The forearm link of a desktop robot arm runs from the elbow axis, taken as zero, to a wrist plate with two M4 screws at 254.5 and 289.5 mm on the centreline. At the elbow its flat back meets a steel flange with two M4 threads 7 mm either side of zero and two 4 mm pins on the same 14 mm circle, turned 60 degrees clockwise from the screws as seen from the front, and a plastic disc with two M4 threads at 18 mm either side. The drive peaks at 5 N m; the tool, 280 mm out and 110 mm off the back face, carries 2.5 N and may be knocked with 20 N, all screws or their nuts must be reachable from the front, and the link should be light. Yearly need: 50.

Screws or their nuts must be reached from the front, which rules out a closed tube. I use a lipped aluminium channel, 22 x 11 mm, sawn to 330 mm and drilled through the back in a jig. Its 13 mm mouth admits 7 mm screw heads and the key, and it weighs about 100 g.

Bending is easy for it: a 20 N knock at 280 mm gives 5,600 / 611 = 9 MPa. The 3 mm web matters more at the pins, where 5 N m puts 357 N on each, or 357 / (3 x 4) = 30 MPa.

Twist is the price of the open section. The 2.5 N load turns the bar by about half a degree, which lowers the tool by 1 mm. I accept that for the access.

The bar runs from -30 to 300 mm, so every hole has metal beyond it. Six holes are 4.5 mm for screws; the pin holes are 4 mm.

The model, in build123d:

```python
"""Forearm bar."""

import math
from build123d import *

FORE_LENGTH = 280
CLEAR = {2.5: 2.9, 3: 3.4, 4: 4.5, 6: 6.6}  # ISO 273, medium
SPRING_D = 4
BAR_W, BAR_H, BAR_WEB, BAR_WALL, BAR_MOUTH, BAR_R, BAR_GROOVE = 22, 11, 3, 2.2, 13, 0.4, 0.4
FORE_BAR = (-30, 300)
DISC_SCREW = 18
AXLE_SCREW = 7
AXLE_PIN_ANGLE = 60
PLATE_SCREWS = (-25.5, 9.5)
LOW = (Align.CENTER, Align.CENTER, Align.MIN)


def polar(r, angle):
    return r * math.cos(math.radians(angle)), r * math.sin(math.radians(angle))


def post(d, z0, z1, at=((0, 0),), mode=Mode.ADD):
    with Locations(*[(x, y, z0) for x, y in at]):
        Cylinder(d / 2, z1 - z0, align=LOW, mode=mode)


def bore(d, z0, z1, at=((0, 0),)):
    post(d, z0, z1, at, Mode.SUBTRACT)


AXLE_PINS = [polar(side * AXLE_SCREW, AXLE_PIN_ANGLE) for side in (-1, 1)]
AXLE_HOLES = [(-AXLE_SCREW, 0), (AXLE_SCREW, 0)]
DISC_HOLES = [(-DISC_SCREW, 0), (DISC_SCREW, 0)]
FORE_HOLES = [*(x for x, _ in AXLE_HOLES + DISC_HOLES), *(FORE_LENGTH + x for x in PLATE_SCREWS)]
FORE_PINS = [(-x, y) for x, y in AXLE_PINS]


def channel_section():
    outer, inner, mouth, lip = BAR_W / 2, BAR_W / 2 - BAR_WALL, BAR_MOUTH / 2, BAR_H - BAR_WALL
    half = [(outer, 0), (outer, BAR_H), (mouth, BAR_H), (mouth, lip), (inner, lip), (inner, BAR_WEB), (BAR_GROOVE, BAR_WEB)]
    with BuildSketch(mode=Mode.PRIVATE) as section:
        Polygon(*half, (0, BAR_WEB - BAR_GROOVE), *[(-y, z) for y, z in half[::-1]], align=None)
        fillet([v for v in section.vertices() if abs(v.X) > mouth / 2], BAR_R)
    return section.sketch


with BuildPart() as bar:
    extrude(Plane.YZ.offset(FORE_BAR[0]) * channel_section(), FORE_BAR[1] - FORE_BAR[0])
    bore(CLEAR[4], 0, BAR_WEB, [(x, 0) for x in FORE_HOLES])
    bore(SPRING_D, 0, BAR_WEB, FORE_PINS)

result = bar.part
```
